- Base of a clear lift-off dome over a rooftop instrument. Datum: the centre, on the top face.
- The instrument sweeps a radius of 170 mm, and the board is lowered past it at any heading.
- Dome: flange 580 mm square, held by 20 blocks with M4 screws, five a side, 303 mm out and 114 mm apart. The flange floats 0.2 mm above the board, over a foam ring 520 to 570 mm across and 3 mm thick, to be squeezed by a third.
- Below: a rim 654 x 600 mm outside, which must be covered either way round. Four centring cleats take 3 mm wood screws 312 mm out, at ±57 mm.
- Wind lifts with 330 N; cords at the four corners, outside the rim, hold it down.
- One person lifts it with the 2.4 kg dome: 8 kg in all.
- −40 to +30 °C, wet.
- Three a year.

Weight and size point to plywood: 700 mm square and 12 mm thick comes to about 2.8 kg, and a router cuts every feature. It needs varnish to keep the wet out.

The opening is 360 mm square, so the instrument passes with 10 mm to spare. Its corners are rounded to 30 mm. They then reach 242 mm from the centre and leave 17 mm of wood inside the foam's groove. That groove is 1.8 mm deep; with the 0.2 mm float, the 3 mm foam is pressed to 2 mm.

Wood threads would wear out under the blocks' screws, so the 20 holes take tee nuts from below, in seats 1.1 mm deep that keep their flanges flush. At 700 mm the board overhangs the rim both ways round. Holes at (±332, ±332) for eye bolts fall outside it, and each cord takes about 70 N.

The part in CadQuery (millimetres):

```python
"""Dome board."""

import math
import cadquery as cq


def row(count, pitch):
    return [(k - (count - 1) / 2) * pitch for k in range(count)]


def corners(x, y):
    return [(-x, -y), (x, -y), (x, y), (-x, y)]


def turned(points, angle):
    c, s = math.cos(math.radians(angle)), math.sin(math.radians(angle))
    return [(x * c - y * s, x * s + y * c) for x, y in points]


RIM_L = 654
RIM_W = 600
RIM_T = 3
LID_SIDE, LID_T, LID_OPENING, LID_OPENING_R = 700, 12, 360, 30  # the instrument passes with 10 to spare, at any heading
DOME_SEAL_ID = 520
DOME_SEAL_OD = 570
DOME_GROOVE = 1.8
LID_PLAY = 3
CLEAT_HOLES = [(0, y) for y in row(2, 114)]
BLOCK_LINE, BLOCK_ROW = 303, row(5, 114)
TEE_T = 1.1
TEE_HOLE = 5.5
TEE_SEAT = 16
EYES, EYE_HOLE = corners(332, 332), 5.5  # for the cords that tie the dome down to the roof

BLOCK_HOLES = [p for a in range(0, 360, 90) for p in turned([(BLOCK_LINE, y) for y in BLOCK_ROW], a)]
CLEAT_IN, CLEAT_OUT = RIM_W / 2 + LID_PLAY, RIM_L / 2 - RIM_T - LID_PLAY
CLEAT_SCREWS = [p for a in range(0, 360, 90) for p in turned([((CLEAT_IN + CLEAT_OUT) / 2, y) for _, y in CLEAT_HOLES], a)]
CLEAT_PILOT = 2
CLEAT_PILOT_DEPTH = 9

opening = cq.Sketch().rect(LID_OPENING, LID_OPENING).vertices().fillet(LID_OPENING_R)

board = (
    cq.Workplane("XY")
    .rect(LID_SIDE, LID_SIDE)
    .extrude(-LID_T)
    .faces(">Z")
    .workplane(origin=(0, 0, 0))
    .placeSketch(opening)
    .cutBlind(-LID_T)
    # groove for the dome's seal
    .faces(">Z")
    .workplane(origin=(0, 0, 0))
    .circle(DOME_SEAL_OD / 2 + 1)
    .circle(DOME_SEAL_ID / 2 - 1)
    .cutBlind(-DOME_GROOVE)
    # holes, from the underside
    .faces("<Z")
    .workplane(origin=(0, 0, -LID_T))
    .pushPoints(BLOCK_HOLES)
    .cboreHole(TEE_HOLE, TEE_SEAT, TEE_T)
    .pushPoints(CLEAT_SCREWS)
    .hole(CLEAT_PILOT, CLEAT_PILOT_DEPTH)
    .pushPoints(EYES)
    .hole(EYE_HOLE)
)

result = board
```
